A humanoid robot's neck needs a fixed collar that hides the neck drive and the cables beside it, without touching the moving head. It stands on a deck with two M4 threads at ±41 mm from the neck's turning axis; the drive is 60 mm across and 27 mm high, and the cables rise through a slot 30 mm wide, from 31 to 45 mm behind the axis. The chest and back covers leave an opening 98.6 mm wide for it, which is round except that the chest cover's edges run straight back from the axis to the covers' seam, 12 mm behind it. The head turns 60° each way and nods 35°, when the inside of its chin comes down to about 37 mm ahead of the axis. It carries no load, and 50 are made a year.

With no load and a curved shape, 50 pieces a year suit powder-printed PA12 with a 2.5 mm wall.

The collar has to be wide enough for the drive and narrow enough for the chin. That makes it an oval set toward the back. Its front stands 33.5 mm ahead of the axis, which leaves 1 mm to the drive inside and about 3 mm to the nodding chin outside. At the back it reaches 48 mm, so nearly the whole cable slot opens inside it.

The top slopes down toward the front, from about 59 mm to 48, where the head comes lowest, and has a notch 24 mm wide at the front. A 4 mm base disc of 98 mm fills the opening in the body covers with a gap of 0.3 mm, which grows to about 1.7 mm on each side where the chest cover's straight edges meet the seam. Its two screws sit outside the oval, where a driver reaches them from above.

CAD program (CadQuery, mm):

```python
"""Neck collar."""

import math
import cadquery as cq


def sin(degrees):
    return math.sin(math.radians(degrees))


def cos(degrees):
    return math.cos(math.radians(degrees))


CLEAR = {2: 2.4, 2.5: 2.9, 3: 3.4, 4: 4.5, 5: 5.5, 6: 6.6, 8: 9, 10: 11}
COLLAR_SCREWS = [(41, 0), (-41, 0)]
WALL = 2.5
POST_GRIP = 4

COLLAR_D = 98


def superellipse(half, front, back, n):
    """The points of a section across z; n: 2 an ellipse, 3 full."""
    turns = [k * 15 for k in range(24)]
    bend = lambda v: math.copysign(abs(v) ** (2 / n), v) if abs(v) > 1e-9 else 0
    return [(half * bend(sin(t)), (front + back) / 2 + (back - front) / 2 * bend(cos(t))) for t in turns]


def smooth(start, end, half, front, back, n, wall=0):
    """A body along z from one height to another; with a wall, the room inside it."""
    return (
        cq.Workplane("XY", origin=(0, 0, start))
        .spline(
            superellipse(half - wall, front + wall, back - wall, n),
            periodic=True,
            parameters=list(range(25)),
            makeWire=True,
        )
        .extrude(end - start)
    )


COLLAR_TOP, COLLAR_OVAL = 60, (35.5, -33.5, 48, 2.2)    # half width, front, back, fullness
CHIN_NOTCH = (12, 34)           # half width and foot of the notch under the chin


def make_neck_collar():
    """It stands on the top deck, round the neck yaw axis."""
    above = (
        cq.Workplane("YZ")
        .polyline([(-60, COLLAR_TOP - 18), (0, COLLAR_TOP - 4), (60, COLLAR_TOP), (60, 100), (-60, 100)])
        .close()
        .extrude(300, both=True)
        .edges(cq.selectors.NearestToPointSelector((0, 0, COLLAR_TOP - 4)))
        .fillet(60)
    )
    screws = cq.Workplane("XY").pushPoints(COLLAR_SCREWS).circle(CLEAR[4] / 2).extrude(POST_GRIP)
    notch_height = COLLAR_TOP + 20 - CHIN_NOTCH[1]
    notch = (
        cq.Workplane("XZ")
        .center(0, CHIN_NOTCH[1] + notch_height / 2)
        .rect(2 * CHIN_NOTCH[0], notch_height)
        .extrude(60)
        .edges("|Y")
        .fillet(7)
    )
    return (
        cq.Workplane("XY")
        .circle(COLLAR_D / 2)
        .extrude(POST_GRIP)
        .union(smooth(1, COLLAR_TOP + 10, *COLLAR_OVAL))
        .cut(smooth(-1, COLLAR_TOP + 11, *COLLAR_OVAL, wall=WALL))
        .cut(above)
        .cut(screws)
        .cut(notch)
    )


result = make_neck_collar()
```
